Requirements for the plate that carries a hood, optics and a controller over a wafer slot, held at one end only. Datum: the body's front left corner; z from the plate's underside.

- Neck below: M5 (30,10) (84,10), dowels (21,15) (93,15), bearing back to y 19. Cables rise at x 38 to 76, y 9 to 20.
- Lens tubes on top: 33.9 mm pilots, 3 high, at (57,45) (57,95); M3 at x ±21 from each. Light passes 8 wide, y 29 to 111.
- Window below: 14 x 90 x 1.1 at (57,70).
- Controller M3: (27,135) (127,135) (127,215) (27,215). Cable posts M4: (16,62) (100,56).
- Liner below, M3: x 7, y 28, 135, 246; x 147, y 84, 165, 246.
- Hood's inner faces x 1.5, 152.5, y 1.5, 252.5; front right corner cut 55 degrees to the front, from x 107.2. M3 at z 4: left y 23, 221; right y 76, 221.
- 150 N down at y 244. Light. 300 yearly.

This is a cantilever first. The 150 N acts 225 mm beyond the neck's back edge: 34 N m. There the cable slot leaves 78 mm of width, so at 8 mm thick the stress is 33,750 / (78 × 8² / 6) = 41 MPa. Milled 6061 takes that easily, and 8 mm also puts the hood's screws at mid-edge.

Further out the moment falls, so I cut two large openings clear of the optics and board screws. They save about 0.26 kg.

The lens seats are 34 mm bores, 4 deep, so the 3 mm pilots don't touch bottom. The window is let 1.2 mm into the underside, so the liner can lie flat below it.

The hood has to drop over the plate without scraping. Most of the outline stands 1 mm inside it; only at the four screws do short pads come out to 0.1 mm, with ramps beside them and a chamfered top edge. Dowel holes are a sliding fit.

The model, in build123d:

```python
"""Head plate."""

import math
from build123d import *

WIDTH, LENGTH = 154, 254
FRONT, CUT_ANGLE = 108, 55  # width of the end face, and the angle of the cut corner to it
SHEET = 2
AXIS_X, AXIS_Y = 57, 195  # the chuck, on the neck's centre line
LOWER_T, BASE_GAP, UPPER_T = 10, 6, 8
FLOOR_T = 10
POST_H = 85
DECK_T = 9
SLOT_H = 22
HEAD_T = 8
Z_UPPER = LOWER_T + BASE_GAP
Z_FLOOR = Z_UPPER + UPPER_T
Z_INSIDE = Z_FLOOR + FLOOR_T
Z_DECK = Z_INSIDE + POST_H
Z_SLOT = Z_DECK + DECK_T
Z_HOOD = Z_SLOT + SLOT_H
Z_HEAD = Z_HOOD + 1 + SHEET  # the liner lies 1 inside the hood's rim
PITCH = {2: 0.4, 3: 0.5, 4: 0.7, 5: 0.8, 6: 1}
CORE = {2: 1.6, 3: 2.5, 4: 3.3, 5: 4.2, 6: 5}  # tap drills
CLEAR = {2: 2.4, 3: 3.4, 4: 4.5, 5: 5.5, 6: 6.6}
FLAT_HEAD = {3: (6.72, 2), 4: (8.96, 2.5)}  # ISO 10642: head, key
DOWEL_FREE = 4.05
LEAD_IN = 0.5


def plan(inset, front_r, back_r, width=WIDTH, play=0):
    """The five corners (x, y, radius) of the body's plan, set in from its skin; the end face and the cut corner lie further in by the play."""
    fore = inset + play
    front = FRONT - fore * math.tan(math.radians(CUT_ANGLE / 2))
    side = fore + (width - inset - front) * math.tan(math.radians(CUT_ANGLE))
    return [(inset, fore, front_r), (front, fore, front_r), (width - inset, side, front_r), (width - inset, LENGTH - inset, back_r), (inset, LENGTH - inset, back_r)]


def rectangle(x0, y0, x1, y1, r):
    return [(x0, y0, r), (x1, y0, r), (x1, y1, r), (x0, y1, r)]


def grid(x, y, dx, dy):
    return [(x - dx, y - dy), (x + dx, y - dy), (x + dx, y + dy), (x - dx, y + dy)]


LEFT = (-1, 0, 0)
RIGHT = (1, 0, 0)
UP = (0, 0, 1)
DOWN = (0, 0, -1)
NECK_DEPTH = 18
NECK_BACK = SHEET + NECK_DEPTH
CHANNEL_W, CHANNEL_Y = 38, 9  # cable way up the neck
HEAD_SCREWS = [(AXIS_X - 27, 10), (AXIS_X + 27, 10)]
HEAD_DOWELS = [(AXIS_X - 36, 15), (AXIS_X + 36, 15)]


def edge_holes(screws, z, behind=SHEET):
    """Where cover screws enter the piece behind the sheet, whose underside lies at z."""
    return [((p[0] - n[0] * behind, p[1] - n[1] * behind, p[2] - z), n) for p, n in screws]


HOOD_T = 1.5
HOOD_SCREW_Z = Z_HEAD + HEAD_T / 2
HOOD_SCREWS = [((0, 23, HOOD_SCREW_Z), LEFT), ((0, 221, HOOD_SCREW_Z), LEFT), ((WIDTH, 76, HOOD_SCREW_Z), RIGHT), ((WIDTH, 221, HOOD_SCREW_Z), RIGHT)]
HOOD_PLAY, PAD_PLAY, PAD_L, PAD_RAMP, HEAD_LEAD_IN, HOOD_TAP = 1, 0.1, 8, 3, 0.8, 7.5  # the hood is guided by a pad at each screw


def hood_pad(screw):
    (x, y, _), (out, _, _) = screw
    return [(x - out * (HOOD_T + back), y + out * along, 0) for back, along in ((HOOD_PLAY, -PAD_L / 2 - PAD_RAMP), (PAD_PLAY, -PAD_L / 2), (PAD_PLAY, PAD_L / 2), (HOOD_PLAY, PAD_L / 2 + PAD_RAMP))]


HEAD_PLAN = plan(HOOD_T + HOOD_PLAY, 2.5, 2.5)
HEAD_OUTLINE = [*HEAD_PLAN[:3], *hood_pad(HOOD_SCREWS[2]), *hood_pad(HOOD_SCREWS[3]), *HEAD_PLAN[3:], *hood_pad(HOOD_SCREWS[1]), *hood_pad(HOOD_SCREWS[0])]
HEAD_WINDOWS = [rectangle(36, 126, 118, 242, 7), rectangle(90, 66, 138, 118, 7)]
CABLE_SLOT = rectangle(AXIS_X - CHANNEL_W / 2, CHANNEL_Y, AXIS_X + CHANNEL_W / 2, NECK_BACK, 4.5)
LINER_EDGE = 7
LINER_SCREWS = [(LINER_EDGE, y) for y in (28, 135, 246)] + [(WIDTH - LINER_EDGE, y) for y in (84, 165, 246)]
WAFER_RADII = (150, 100)
EDGES = [(AXIS_X, AXIS_Y - r) for r in WAFER_RADII]
OPTIC_Y = AXIS_Y - sum(WAFER_RADII) / 2
LIGHT_L = 82
LIGHT_SLOT = rectangle(AXIS_X - 4, OPTIC_Y - LIGHT_L / 2, AXIS_X + 4, OPTIC_Y + LIGHT_L / 2, 3.5)
GLASS_W = 14
GLASS_L = 90
GLASS_R = 3.3
GLASS_PLAY = 0.2
GLASS_SEAT = rectangle(AXIS_X - GLASS_W / 2 - GLASS_PLAY, OPTIC_Y - GLASS_L / 2 - GLASS_PLAY, AXIS_X + GLASS_W / 2 + GLASS_PLAY, OPTIC_Y + GLASS_L / 2 + GLASS_PLAY, GLASS_R + GLASS_PLAY)
GLASS_DEPTH = 1.2
TUBE_SEAT_D = 34
TUBE_SEAT_DEPTH = 4
TUBE_SCREW_R = 21
TUBE_SCREWS = [(x + side * TUBE_SCREW_R, y) for x, y in EDGES for side in (-1, 1)]
CABLE_POSTS = [(16, 62), (100, 56)]
CONTROL_BOARD_AT = (77, 175)
CONTROL_HOLES = grid(0, 0, 50, 40)


def shifted(points, at):
    return [(x + at[0], y + at[1]) for x, y in points]


CONTROL_STANDOFFS = shifted(CONTROL_HOLES, CONTROL_BOARD_AT)
HEAD_EDGE_HOLES = edge_holes(HOOD_SCREWS, Z_HEAD, HOOD_T + PAD_PLAY)
UNDER = (Align.CENTER, Align.CENTER, Align.MAX)


def outline(corners):
    """A face through corners (x, y, radius)."""
    with BuildSketch() as sketch:
        Polygon(*[c[:2] for c in corners], align=None)
        for x, y, r in corners:
            if r:
                fillet(sketch.vertices().sort_by_distance((x, y, 0))[0], r)
    return sketch.sketch


def slab(corners, z0, z1, mode=Mode.ADD):
    extrude(Pos(0, 0, z0) * outline(corners), z1 - z0, dir=UP, mode=mode)


def facing(point, way):
    return Plane(point, z_dir=way).location


def on_top(points, z):
    return [Pos(x, y, z) for x, y in points]


def from_below(points, z=0):
    return [facing((x, y, z), DOWN) for x, y in points]


def sideways(holes, z=0):
    return [facing((p[0], p[1], p[2] - z), n) for p, n in holes]


def drill(places, d, depth):
    with Locations(*places):
        Cylinder(d / 2, depth, align=UNDER, mode=Mode.SUBTRACT)


def tap(places, size, depth):
    """A blind thread, and its tap drill two pitches deeper."""
    drill(places, size, depth)
    drill(places, CORE[size], depth + 2 * PITCH[size])


def countersink(places, size, depth, hole=None):
    head, hole = FLAT_HEAD[size][0], hole or CLEAR[size]
    drill(places, hole, depth)
    with Locations(*places):
        Cone(hole / 2, head / 2, (head - hole) / 2, align=UNDER, mode=Mode.SUBTRACT)


def seat(places, d, depth):
    """A round seat with its lead-in."""
    drill(places, d, depth)
    with Locations(*places):
        Cone(d / 2, d / 2 + LEAD_IN, LEAD_IN, align=UNDER, mode=Mode.SUBTRACT)


with BuildPart() as plate:
    slab(HEAD_OUTLINE, 0, HEAD_T)
    chamfer(plate.faces().sort_by(Axis.Z)[-1].edges(), HEAD_LEAD_IN)
    for window in (*HEAD_WINDOWS, CABLE_SLOT, LIGHT_SLOT):
        slab(window, 0, HEAD_T, Mode.SUBTRACT)
    slab(GLASS_SEAT, 0, GLASS_DEPTH, Mode.SUBTRACT)
    seat(on_top(EDGES, HEAD_T), TUBE_SEAT_D, TUBE_SEAT_DEPTH)
    drill(on_top([*LINER_SCREWS, *TUBE_SCREWS, *CONTROL_STANDOFFS], HEAD_T), 3, HEAD_T)
    drill(on_top(HEAD_SCREWS, HEAD_T), CLEAR[5], HEAD_T)
    drill(on_top(HEAD_DOWELS, HEAD_T), DOWEL_FREE, HEAD_T)
    countersink(from_below(CABLE_POSTS), 4, HEAD_T)
    tap(sideways(HEAD_EDGE_HOLES), 3, HOOD_TAP)
    seat(sideways(HEAD_EDGE_HOLES), 3, HOOD_TAP)

result = plate.part
```
